- Turns a robot's tool flange and carries it in a ball bearing. Datum: tool axis, z = 0 where the driving gear's teeth begin, z toward the tool.
- Driving gear: module 1, 18 teeth, 20°, thinned for 0.3 mm backlash, z = 0 to 4.5, centres 18.1 mm apart. The ratio must be 1:1.
- Bearing: 15 × 24 × 5, from z = 5.5 to 10.5. Its inner ring must be clamped between this part and the flange, and only the inner ring may be touched.
- Flange: shoulder at z = 10.5, a 3.5 mm centring pin down to z = 7.5, and three 2.2 mm tapping screws at radius 4.2, 120° apart, reaching z = 2.5.
- Torque 0.34 N m at stall; in a jam, 16 N sideways 10 mm beyond the bearing's middle.
- 20 a year, dry rooms.

Gear and bearing journal have to run true to each other, so they are one piece of acetal: journal and bore turned in one chucking, teeth hobbed afterwards.

The journal is 15.04 mm, a light press in the inner ring. It is 4.5 mm long in a 5 mm bearing, so when the screws pull the flange up, it meets the ring and not the journal's end.

On the gear side, a shoulder 17.8 mm across and 0.5 mm high touches the inner ring only. The roots of the teeth lie below that diameter, so the hob's gaps run out through the shoulder and leave it as a row of lands.

Eighteen teeth give the 1:1 ratio. The centre bore is 3.7 mm for the flange's pin. Three 1.8 mm pilots run right through, with 2.4 mm of wall left to the journal's surface.

CAD program (CadQuery, mm):

```python
"""Wrist wheel. Its tooth gaps run out through the shoulder for the bearing's inner ring.
The brief's z = 0 lies at z = 57.5 (GEAR_X) here; z points the same way."""

import math
import cadquery as cq

R = 45
GAP = 0.5  # between links that turn on each other
LEAD_IN = 0.5
SMALL_PILOT = 1.8
SEAT_GRIP = 0.02
SEAT_PLAY = 0.1
MODULE = 1
TEETH = 18
BACKLASH = 0.3
GEAR_X = 57.5
WRIST_BORE = 15
WRIST_LAND = 1.4
WRIST_BEARING_X = 63
JOURNAL_L = 4.5
HUB_SCREW_R = 4.2
HUB_PIN = (3.5, 3)


def polar(radius, angle):
    return (radius * math.cos(math.radians(angle)), radius * math.sin(math.radians(angle)))


def gear_section(teeth, z):
    """Involute teeth, 20 degrees; one stands on +x."""
    pressure, pitch = math.radians(20), MODULE * teeth / 2
    base, root, tip = pitch * math.cos(pressure), pitch - 1.25 * MODULE, pitch + MODULE
    involute = lambda a: math.tan(a) - a
    thick = (MODULE * math.pi - BACKLASH) / 2
    half = lambda r: math.degrees(thick / (2 * pitch) + involute(pressure) - involute(math.acos(base / max(r, base))))
    radii = [base + (tip - base) * (k / 4) ** 1.5 for k in range(5)]
    step = 360 / teeth
    section = cq.Workplane("XY", origin=(0, 0, z)).moveTo(*polar(root, -half(base)))
    for k in range(teeth):
        a = 360 * k / teeth
        section = (
            section.lineTo(*polar(base, a - half(base)))
            .spline([polar(r, a - half(r)) for r in radii[1:]], includeCurrent=True)
            .threePointArc(polar(tip, a), polar(tip, a + half(tip)))
            .spline([polar(r, a + half(r)) for r in radii[-2::-1]], includeCurrent=True)
            .lineTo(*polar(root, a + half(base)))
            .threePointArc(polar(root, a + step / 2), polar(root, a + step - half(base)))
        )
    return section.close()


journal, land = WRIST_BORE / 2 + SEAT_GRIP, WRIST_BORE / 2 + WRIST_LAND

gear = gear_section(TEETH, GEAR_X).extrude(WRIST_BEARING_X - GEAR_X)
shoulder = cq.Workplane("XY", origin=(0, 0, WRIST_BEARING_X - GAP)).circle(R).circle(land).extrude(GAP)
seat = cq.Workplane("XY", origin=(0, 0, WRIST_BEARING_X)).circle(journal).extrude(JOURNAL_L)

result = (
    gear.cut(shoulder)
    .union(seat)
    .faces(">Z")
    .workplane(origin=(0, 0, 0))
    .hole(HUB_PIN[0] + 2 * SEAT_PLAY)
    .faces(">Z")
    .edges()
    .chamfer(LEAD_IN)
    .faces(">Z")
    .workplane(origin=(0, 0, 0))
    .polarArray(HUB_SCREW_R, 0, 360, 3)
    .hole(SMALL_PILOT)
)
```
